- Job: hold the foot of a desk robot's upright tube to its steel floor plate. One stands on the tube's front face and one on its rear face.
- Tube: 20 mm square aluminium, standing on the plate. M4 bolts pass through it and both angles, on its centreline, 19 and 36 mm above the plate.
- Floor plate: 3 mm thick, with two 3.4 mm holes 20 mm out from the tube's face and 8 mm to each side of centre. M3 x 8 screws come up through them. Nothing can be reached from above once the robot is built.
- Load: 1.4 N m tipping the tube forward or back.
- Room: 35 mm out from the tube's face along the floor, and 60 mm up close to the tube.
- Indoors, dry. Ten a year.

The part joins a vertical face to a horizontal one, so a folded strip does it with one bend. I laser-cut it from 3 mm mild steel, fold it and zinc it.

The screws arrive from below with no access above, so the foot itself is tapped M3. At 0.5 mm pitch, 3 mm of steel gives six threads, and no nut has to be held.

The foot is 28 mm long, which leaves 8 mm beyond the screws. The upright is 44 mm high, 8 mm above the top bolt, and has 4.5 mm holes. Both are 30 mm wide, so the screws at ±8 mm keep 7 mm to the edge.

The tube tips over its lower edge, 40 mm from the screw row on the far side, so 1.4 N m pulls there with 35 N. Over 20 mm that bends the 30 x 3 mm foot to 35 × 20 / 45 = 15.6 MPa, which is little for steel. The inside bend radius is 3 mm, equal to the thickness.

The part in CadQuery (millimetres):

```python
"""Spine angle."""

import cadquery as cq

M4_CLEAR = 4.5
ANGLE_T, ANGLE_R, ANGLE_W, ANGLE_FOOT, ANGLE_H = 3, 3, 30, 28, 44
ANGLE_BOLTS_Z = (19, 36)  # above the base plate
ANGLE_SCREWS = [(-8, 20), (8, 20)]  # along the bend, out from the spine

section = [
    (0, 0),
    (ANGLE_FOOT, 0),
    (ANGLE_FOOT, ANGLE_T),
    (ANGLE_T, ANGLE_T),
    (ANGLE_T, ANGLE_H),
    (0, ANGLE_H),
]

angle = (
    cq.Workplane("YZ")
    .polyline(section)
    .close()
    .extrude(ANGLE_W / 2, both=True)
    .edges(cq.selectors.NearestToPointSelector((0, ANGLE_T, ANGLE_T)))
    .fillet(ANGLE_R)
    .edges(cq.selectors.NearestToPointSelector((0, 0, 0)))
    .fillet(ANGLE_R + ANGLE_T)
)

screws = cq.Workplane("XY").pushPoints(ANGLE_SCREWS).circle(3 / 2).extrude(ANGLE_T)  # M3
bolts = (
    cq.Workplane("XZ")
    .pushPoints([(0, z) for z in ANGLE_BOLTS_Z])
    .circle(M4_CLEAR / 2)
    .extrude(-ANGLE_T)
)

result = angle.cut(screws).cut(bolts)
```
